- Carries the free end of a turning tube rack. The journal drops in from above by hand.
- Datum: rack axis, and the plane 0.4 mm beyond the journal's end. "Front" is toward the rack.
- Journal: stainless steel, 9.6 mm diameter, 8 mm long, edges bevelled 0.6 mm. Load 1.3 N at 20 rpm.
- Pocket in a plastic post: from 4.0 mm in front of the plane to 1.8 mm behind it; 16.4 mm wide at 15.5 mm above the axis, narrowing 1 degree a side downward.
- Pocket floor: 16 mm below the axis, 11 mm wide, open at both sides. The side walls end 18.5 mm below the axis.
- A slot in the post's front, 12.4 mm wide at the floor and widening upward, gives a finger access. At the height of the axis the post's front face is 6.0 mm in front of the plane.
- Must come out without tools, stay put when the rack is lifted, and go in only one way round.
- Washed in detergent; 2,000 a year.

Acetal runs dry on steel, survives washing and makes good snap legs, so saddle and clips are one moulding.

The seat is 10 mm wide for the 9.6 mm journal, with its floor 4.8 mm below the axis, so the journal lies at the right height. Toward the top it flares to 13.8 mm and the thrust face slopes back 1.2 mm; a roughly aimed journal finds its way in.

A thin web stands on the pocket's floor. Beside it hang two legs, 1.4 mm thick at the root, whose nubs hook under the pocket's side walls. Each leg bends 0.43 mm on the way in. Over 13.2 mm of length that strains its root by 1.5 x 1.4 x 0.43 / 13.2² = 0.5%, which acetal takes again and again.

A nose fills the post's slot, so the bearing fits only one way round. The space below the nose is hollow, and a finger there lifts the bearing out.

The model, in build123d:

```python
"""Idler bearing. Stands on its pocket's floor. The nubs on its two legs click in under the pocket's walls, and a finger lifts it by its nose.
The origin is where the rack's axis meets the datum plane; y points up and z to the front."""

from math import radians, tan
from build123d import *

WALL, DRAFT = 2.5, 1
FIN_X, POST_Z = 130.2, 77.5
WELL_X, WELL_W, WELL_Z, SLOT_W = 124.4, 16.4, 46, 12.4  # pocket for the idler bearing
AXIS_Z = 62
RACK_X = 38.5
BLOCK_L = 163
STUB_L = 8
IDLER_SEAT = 10
PLAY = 0.4
END_PLAY = 0.4
IDLER_TOP, IDLER_NOSE, LEG_Y, NUB = 10, 5.8, 6.3, 0.45
SLOPE = tan(radians(DRAFT))
WHEEL_X = RACK_X - BLOCK_L / 2
IDLER_X = WHEEL_X + BLOCK_L + STUB_L + END_PLAY
ARCH_Z = AXIS_Z - SLOT_W / 2
IDLER_BACK = Plane((0, POST_Z - AXIS_Z, IDLER_X - FIN_X + 0.1), x_dir=(1, 0, 0), z_dir=(0, SLOPE, 1))  # leans as its pocket does


def saddle(width, top, ramp):
    """A journal's open seat in front of z = 0. Toward its mouth the sides flare, and the thrust face falls back by ramp."""
    half, knee = width / 2, top - 3.5
    with BuildPart() as seat:
        with BuildSketch():
            Polygon((-half, PLAY / 2), (half, PLAY / 2), (half + 0.1, knee), (half + 1.9, top), (-half - 1.9, top), (-half - 0.1, knee), align=None)
            with Locations((0, PLAY / 2)):
                Circle(half)
        extrude(amount=STUB_L, both=True)
        with BuildSketch(Plane.YZ):
            Polygon((-width, 0), (top - 1.6 * ramp, 0), (top, -ramp), (top, STUB_L), (-width, STUB_L), align=None)
        extrude(amount=width, both=True, mode=Mode.INTERSECT)
    return seat.part


foot, arch, catch = WELL_Z - AXIS_Z, ARCH_Z - AXIS_Z, WELL_Z - WALL - AXIS_Z - 0.1
front = Plane((0, POST_Z - AXIS_Z, IDLER_X - WELL_X - 0.1), z_dir=(0, -SLOPE, 1))

def side(height, out=0):
    return WELL_W / 2 - 0.1 - (POST_Z - AXIS_Z - height) * SLOPE + out, height

with BuildPart() as bearing:
    with BuildSketch(Plane.XY.offset(-2)):
        Polygon((0, IDLER_TOP), (0, foot), (LEG_Y - 1, foot), (LEG_Y - 1, arch), (LEG_Y, arch), (LEG_Y, catch - 2.6),
                side(catch - 2.6, -0.2), side(catch - 0.8, NUB + 0.1), side(catch), side(IDLER_TOP), align=None)
        mirror(about=Plane.YZ)
    extrude(amount=6, taper=0.5)
    split(bisect_by=IDLER_BACK)
    split(bisect_by=front, keep=Keep.BOTTOM)
    with Locations((0, arch, 0)):
        Box(2 * LEG_Y - 1, -foot, IDLER_NOSE, align=(Align.CENTER, Align.MAX, Align.MIN), mode=Mode.SUBTRACT)
    # The nose fills the post's slot, so that the bearing goes in only with its bevel toward the rack
    with BuildSketch(Plane.XY.offset(IDLER_NOSE)), Locations((0, arch)):
        Rectangle(SLOT_W, IDLER_TOP - 5 - arch, align=(Align.CENTER, Align.MIN))
    extrude(amount=-2.9)
    add(saddle(IDLER_SEAT, IDLER_TOP, 1.2), mode=Mode.SUBTRACT)
    chamfer(bearing.edges().group_by(Axis.Z)[-1].filter_by(lambda e: abs(e.center().X) < IDLER_SEAT / 2 + 0.2 and e.center().Y > arch + 0.5), 0.5)

result = bearing.part
```
